- Cooling air leaves a generator enclosure through an opening in its 2 mm steel roof, 374 mm long. Bars of roof sheet, 8 mm wide and 188 mm apart, cross the opening lengthwise under a wire mesh. This part supports one such bar from below.
- Somebody may step on the roof: 1,000 N at the middle of one bar.
- Measured outward from the opening's edges, the roof's joint flange stands at 12.75 mm on one side and a sheet wall at 11 mm on the other.
- Measured down from the sheet's underside, the hot silencer's top lies at 33 mm.
- It should take no air beyond what the bar already blocks.
- Rain from above, warm air from below.
- Seven bars per set, so 5,600 a year.

One person's weight on one rib sets the section. At mid span 1,000 N bends it with 1,000 × 374 / 4 = 93,500 N·mm. A flat bar 6 × 20 mm on edge has 6 × 20² / 6 = 400 mm³, which gives 234 MPa. S235 yields at 235 MPa, so the bar alone only just holds; the roof's strip stitched on top adds a little. A 5 mm bar would reach 281 MPa and bend.

More height would help most, but the silencer lies 33 mm below the sheet. At 20 mm, 13 mm stay free above it. The 6 mm thickness hides under the 8 mm strip, so the rib closes no further air.

The length is 390 mm, which laps the roof by 8 mm at each end and stops short of the flange and the wall. The rib lies under the sheet and can't rest on it, so each lap must be welded to the roof; that weld carries 500 N. It is a plain length of S235 flat bar, so sawing is all it needs. It is powder coated with the roof.

CAD program (FreeCAD, mm):

```python
"""Middle outlet rib.

X counts from the enclosure's intake end; the opening runs from 3235 to 3609.
y = 0 is the bar's middle; z = 0 is the rib's mid height, 10 below the roof sheet's underside.
"""

import FreeCAD as App
import Part
from FreeCAD import Vector

OUTLETS = {"inner": (3077, 3205), "middle": (3235, 3609), "outer": (3668, 3956)}  # 0.69 m2 clear in all: the cooling air leaves at 9.5 m/s, for under 100 Pa
OUTLET_RIB = (6, 20)
OUTLET_LAP = 8


def outlet_span(name):
    return OUTLETS[name][0] - OUTLET_LAP, OUTLETS[name][1] + OUTLET_LAP


name = "middle"

lo, hi = outlet_span(name)
width, height = OUTLET_RIB
rib = Part.makeBox(hi - lo, width, height, Vector(lo, -width / 2, -height / 2))

result = rib
Part.show(result)
```
